Please design the ring that bolts a vacuum pump's upper housing to its aluminium body. We build 300 pumps a year, with one in each.

Datum is the body's top face. The body has a 202 mm bore, 10 mm deep, with a 1.5 mm chamfer at its mouth, and eight M8 threads, 15 mm deep, on a 218 mm circle. Its outside is 236 mm. Above, your ring carries a 304L barrel, 196 mm outside and 190 mm in bore, whose foot is at 14.5 mm. That joint is permanent and leak-tight.

The housing is lowered over a stack of loose rings, 189.8 mm across. The screws pull the barrel down on that stack with 40 kN in total. Stack height varies a little, so your ring must stay 0.5 mm off the body and still seal high vacuum against 1 bar. The inlet above is baked at 100 °C. At the factory the housing must come off again without prying.

Because the screws must load the stack and not the body's face, the seal cannot be a face seal. A spigot of 201.9 mm reaches 9 mm below the flange and carries an O-ring, 197 x 3 mm, in a groove 4 mm wide. Between the groove's 197.5 mm floor and the 202 mm bore the cord has 2.25 mm, a squeeze of 25% at any stack height.

The ring is turned from 304L, which welds to the barrel and suits high vacuum. A socket 3 mm deep locates the barrel for TIG welding from inside; the 190 mm bore is then finished through both.

The screws pull 12.5 mm outside the middle of the barrel's wall, which twists the flange. At 17 mm thick, a section through a 9 mm screw hole sees 40,000 x 12.5 / 2π / (14 x 17² / 6) = 118 MPa, leaving out both spigot and socket. 304L yields near 170 MPa.

The mouth opens to 193 mm over 4 mm of height, to lead the loose rings in. Two M6 jacking threads push the housing off.

The model, in FreeCAD:

```python
"""Bolt flange. Its spigot seals in the body, and its mouth leads the spacers into the bore.
z = 0 is the flange's underside, 0.5 mm above the body's top face"""

import FreeCAD as App
import Part
from FreeCAD import Vector
import math

SLIP = 0.08
EDGE = 0.5
CLEAR = {3: 3.4, 4: 4.5, 5: 5.5, 6: 6.6, 8: 9}
HOUSING_SEAL = (197, 3)  # bore, cord
GLAND = {4: (5, 2.8), 3: (4, 2.25), 2: (2.7, 1.5), 1.5: (2, 1.15)}  # cord: width and depth of its groove
BODY_D = 236
FLANGE_T, FLANGE_PCD, FLANGE_SCREWS, FLANGE_TAP, JACK_D = 17, 218, 8, (8, 15), 6  # tap: diameter, depth
FLANGE_SPIGOT, FLANGE_SPIGOT_H, SEAL_LAND, LEAD_IN, BARREL_SUNK = 202, 9, 2, (1.5, 4), 3
BARREL_D = 196
BARREL_BORE = 190


def polar(count, start=0):
    """Points on the bolt circle, at the underside of the flange."""
    angles = [math.radians(start + i * 360 / count) for i in range(count)]
    return [Vector(FLANGE_PCD / 2 * math.cos(a), FLANGE_PCD / 2 * math.sin(a), 0) for a in angles]


FLANGE_AT = polar(FLANGE_SCREWS, 180 / FLANGE_SCREWS)
JACK_AT = polar(2)


def half_section(*corners):
    """A face to revolve, from (diameter, height) corners."""
    points = [Vector(d / 2, 0, z) for d, z in corners]
    return Part.Face(Part.makePolygon(points + points[:1]))


def drilled(places, d, depth):
    return [Part.makeCylinder(d / 2, depth, place) for place in places]


(width, depth), spigot, foot = GLAND[HOUSING_SEAL[1]], FLANGE_SPIGOT - SLIP, -FLANGE_SPIGOT_H
groove_d, groove_z = FLANGE_SPIGOT - 2 * depth, foot + SEAL_LAND
recess_d, recess_z = BARREL_D + SLIP, FLANGE_T - BARREL_SUNK

flange = half_section(
    (BARREL_BORE + 2 * LEAD_IN[0], foot),
    (spigot - 2 * EDGE, foot), (spigot, foot + EDGE),
    (spigot, groove_z), (groove_d, groove_z), (groove_d, groove_z + width), (spigot, groove_z + width),
    (spigot, 0),
    (BODY_D - 2 * EDGE, 0), (BODY_D, EDGE),
    (BODY_D, FLANGE_T - 1), (BODY_D - 2, FLANGE_T),
    (recess_d, FLANGE_T), (recess_d, recess_z),
    (BARREL_BORE, recess_z), (BARREL_BORE, foot + LEAD_IN[1]),
).revolve(Vector(0, 0, 0), Vector(0, 0, 1), 360)

holes = drilled(FLANGE_AT, CLEAR[FLANGE_TAP[0]], FLANGE_T)
holes += drilled(JACK_AT, JACK_D, FLANGE_T)  # tapped for jacking screws

result = flange.cut(holes)
Part.show(result)
```
